This lid closes the top of a window cleaning robot against spray and carries its controls; 60,000 are needed a year. It stands on a flat 94 x 240 mm top with half-round ends and may rise 20 mm; from that top's centre (across, along, mm) it locates in four 5.1 mm seats at (±33, ±88), 1.4 deep over 2.4 mm holes, and leaves a 78 mm grille free in the middle of each long side. It guides a 21 mm button at (0, 73), with 3.2 mm ear holes 16 mm to each side and its flange stopping 4.2 up, and takes a 1.45 x 4.25 mm light guide at (0, 57.5), a 7 mm rope bush at (0, -111) with its flange 1.6 up, sound from (-43, -75), and an 18.4 mm filler neck at (0, 106), 2.6 high, whose 3 mm foam ring starts 2 mm below the top and whose 21 mm cap has a tab 8 mm wide reaching 16 mm sideways.

Many openings in one visible skin suit a moulding in ABS. The roof is 2 mm thick and arched, R270 across and R1110 along, which stiffens it and sheds water; the skirt is 1.9 mm and leans 4° for release.

Four 4.8 mm bosses drop into the seats and take screws from below, so no head shows. The skirt is cut away for 78 mm on each side to clear the grilles.

The button runs in a 21.5 mm hole, and two 2.6 mm pins in its ears stop it turning. A collar round the hole ends 4.2 mm up and stops its flange. A dish 0.6 mm deep leads the finger there.

The filler sits in a closed recess. Its underside squeezes the foam ring from 3 to about 2 mm, so spilt water stays outside. Its floor is level with the neck, and a hollow 1.2 mm deeper lets a fingertip under the cap's tab. By themselves the two meet in a gap only about 3 mm wide, where the 8 mm tab would land on the lid and keep the cap from closing. So a channel 8.6 mm wide, level with the recess's floor, joins them. A pad raised by 0.4 mm surrounds the rope hole.

The part in build123d (millimetres):

```python
"""Top cover. The origin lies 69 mm below the centre of the flat top that it stands on; x runs across, y along."""

import functools
import math
from build123d import *

WALL, INNER_WALL, DRAFT = 2, 1.8, 0.8
SMALL_BOSS = 4.8
SMALL_PILOT = 1.75
NECK_Z = 69
CROWN_Z = 79.4
CORNER_X, CORNER_Y, CORNER_R, END_R = 20.5, 85, 45, 185
END_Y = CORNER_Y - math.sqrt((END_R - CORNER_R) ** 2 - CORNER_X**2) + END_R
TOP_R = 47
TOP_Y = 73
TOP_LEAN = 4
ARCH_ACROSS, ARCH_ALONG = 270, 1110
GRILLE_HALF = 39
ROPE_Y = -111
ROPE_PAD_W = 11.5
ROPE_PAD_RISE = 0.4
ROPE_BOSS_Z = 70.6
ROPE_BUSH_D = 7
SOUND_HOLES = [((-43.2, -75.1 + 3.1 * k), d) for k, d in ((-1, 1.5), (0, 2), (1, 1.5))]
BUTTON_D = 21
DISH_D = 37
COLLAR_Z = 73.2
BUTTON_PIN_X = 16
GUIDE_AT = (0, 57.5)
GUIDE_W = 1.6
GUIDE_L = 4.4
FILLER_Y = 106
FILLER_Z = 71.6
CAP_D = 21
CAP_TAB_W = 8
FILLER_NECK_D = 18.4
FINGER_X, FINGER_W, FINGER_Z = (16.5, 19.5), 12, 70.4  # hollow under the tab of the cap
COVER_SCREWS, LUG_Z = [(s * 33, t * 88) for s in (1, -1) for t in (1, -1)], 65.6


def tan(degrees):
    return math.tan(math.radians(degrees))


def rod(start, way, length, d, d_end=None):
    """A round bar or cone from a point along a direction."""
    plane = Plane(start, z_dir=way)
    return Solid.make_cylinder(d / 2, length, plane) if d_end in (None, d) else Solid.make_cone(d / 2, d_end / 2, length, plane)


def post(at, z0, z1, d, draft=DRAFT):
    """An upright round of diameter d at z0 that narrows toward z1."""
    return rod((*at, z0), (0, 0, z1 - z0), abs(z1 - z0), d, d - 2 * abs(z1 - z0) * tan(draft))


def hole(at, z0, z1, d):
    return post(at, z0, z1, d, 0)


def prism(outline, z0, z1, draft=DRAFT):
    """An outline that stands at z0 and narrows toward z1."""
    face, rise = Face(outline) if isinstance(outline, Wire) else outline.face(), Vector(0, 0, abs(z1 - z0))
    solid = Solid.extrude_taper(face, rise, draft) if draft else Solid.extrude(face, rise)
    return (solid if z1 > z0 else solid.mirror(Plane.XY)).translate((0, 0, z0))


def outline(points, radius=0):
    """A flat polygon, counter-clockwise, with round corners."""
    face = Face(Wire.make_polygon(points))
    return face.fillet_2d(radius, face.vertices()) if radius else face


def rectangle(x0, x1, y0, y1, radius=0):
    return outline([(x0, y0), (x1, y0), (x1, y1), (x0, y1)], radius)


def slab(x0, x1, y0, y1, z0, z1, draft=DRAFT, radius=0):
    return prism(rectangle(x0, x1, y0, y1, radius), z0, z1, draft)


def disc(at, d):
    return Face(Wire.make_circle(d / 2, Plane((*at, 0))))


def slot(a, b, width):
    """A flat bar with round ends from a to b."""
    a, b = Vector(a), Vector(b)
    along = (b - a).normalized() * (width / 2)
    side = Vector(-along.Y, along.X)
    return Face(Wire([Edge.make_line(a - side, b - side), Edge.make_three_point_arc(b - side, b + along, b + side),
                      Edge.make_line(b + side, a + side), Edge.make_three_point_arc(a + side, a - along, a - side)]))


@functools.cache
def dome(drop=0):
    """All that lies under the top's double arch."""
    w, l = 60, 140
    sag = lambda k, half, radius: half**2 / (2 * radius) * (1 if k else -1)
    poles = [[(i * w, j * l, CROWN_Z - drop - sag(i, w, ARCH_ACROSS) - sag(j, l, ARCH_ALONG)) for j in (-1, 0, 1)] for i in (-1, 0, 1)]
    return Solid.extrude(Face.make_bezier_surface(poles), (0, 0, -40))


def grille_notch():
    return slab(-TOP_R - 6, TOP_R + 6, -GRILLE_HALF, GRILLE_HALF, NECK_Z - 1, CROWN_Z, 3)


def filler_plans(grow):
    """The closed recess for the cap, the hollow for a fingertip under its tab, and the channel between them that the tab lies in."""
    channel = slot((0, FILLER_Y), (FINGER_X[0], FILLER_Y), CAP_TAB_W + 0.6 + 2 * grow)
    return disc((0, FILLER_Y), CAP_D + 0.6 + 2 * grow), slot(*((x, FILLER_Y) for x in FINGER_X), FINGER_W + 2 * grow), channel


button, filler = (0, TOP_Y), (0, FILLER_Y)
skirt = prism(slot((0, -TOP_Y), button, 2 * TOP_R), NECK_Z, CROWN_Z + 2, TOP_LEAN)
with BuildPart() as room:
    add([prism(slot((0, -TOP_Y), button, 2 * (TOP_R - INNER_WALL)), NECK_Z - 1, CROWN_Z, TOP_LEAN), grille_notch()])
    add(dome(WALL), mode=Mode.INTERSECT)
    add([post(at, LUG_Z + WALL, CROWN_Z, SMALL_BOSS, -DRAFT) for at in COVER_SCREWS], mode=Mode.SUBTRACT)
    add(post(button, COLLAR_Z, CROWN_Z, BUTTON_D + 3.4, -DRAFT), mode=Mode.SUBTRACT)
    add(prism(slot((0, GUIDE_AT[1] - 1.2), (0, GUIDE_AT[1] + 4), GUIDE_W + 3.4), CROWN_Z, COLLAR_Z), mode=Mode.SUBTRACT)
    add(post((0, ROPE_Y), CROWN_Z, ROPE_BOSS_Z, ROPE_BUSH_D + 3), mode=Mode.SUBTRACT)
    add([prism(plan, CROWN_Z, NECK_Z) for plan in filler_plans(INNER_WALL)], mode=Mode.SUBTRACT)  # its floor presses the neck's gasket
with BuildPart() as cover:
    add(skirt & dome())
    fillet(cover.faces().sort_by(Axis.Z)[-1].edges(), 0.7)
    add(prism(slot((0, -END_Y), (0, ROPE_Y), ROPE_PAD_W), ROPE_BOSS_Z, CROWN_Z, 0) & skirt & dome(-ROPE_PAD_RISE))  # raised pad round the rope
    add(room.part, mode=Mode.SUBTRACT)
    add([post(at, LUG_Z + WALL, NECK_Z + 0.5, SMALL_BOSS, -DRAFT) for at in COVER_SCREWS])
    add([hole(at, LUG_Z, LUG_Z + 7.1, SMALL_PILOT) for at in COVER_SCREWS], mode=Mode.SUBTRACT)
    add([post((s * BUTTON_PIN_X, TOP_Y), COLLAR_Z + 2, NECK_Z + 0.1, 2.6, 1) for s in (1, -1)])  # pins for the button's ears
    add(post(button, CROWN_Z, COLLAR_Z, DISH_D + 2.5, 25) - dome(0.6), mode=Mode.SUBTRACT)
    add(hole(button, NECK_Z, CROWN_Z, BUTTON_D + 0.5), mode=Mode.SUBTRACT)
    add(slab(-GUIDE_W / 2, GUIDE_W / 2, GUIDE_AT[1] - GUIDE_L / 2, GUIDE_AT[1] + GUIDE_L / 2, NECK_Z, CROWN_Z, 0), mode=Mode.SUBTRACT)
    add([prism(plan, floor, CROWN_Z, -DRAFT) for plan, floor in zip(filler_plans(0), (FILLER_Z, FINGER_Z, FILLER_Z))], mode=Mode.SUBTRACT)
    add([hole(filler, NECK_Z, CROWN_Z, FILLER_NECK_D + 0.4), post(filler, NECK_Z, NECK_Z + 0.5, FILLER_NECK_D + 1.2, 45)], mode=Mode.SUBTRACT)
    add([hole(at, NECK_Z, CROWN_Z, d) for at, d in SOUND_HOLES + [((0, ROPE_Y), ROPE_BUSH_D)]], mode=Mode.SUBTRACT)

result = cover.part
```
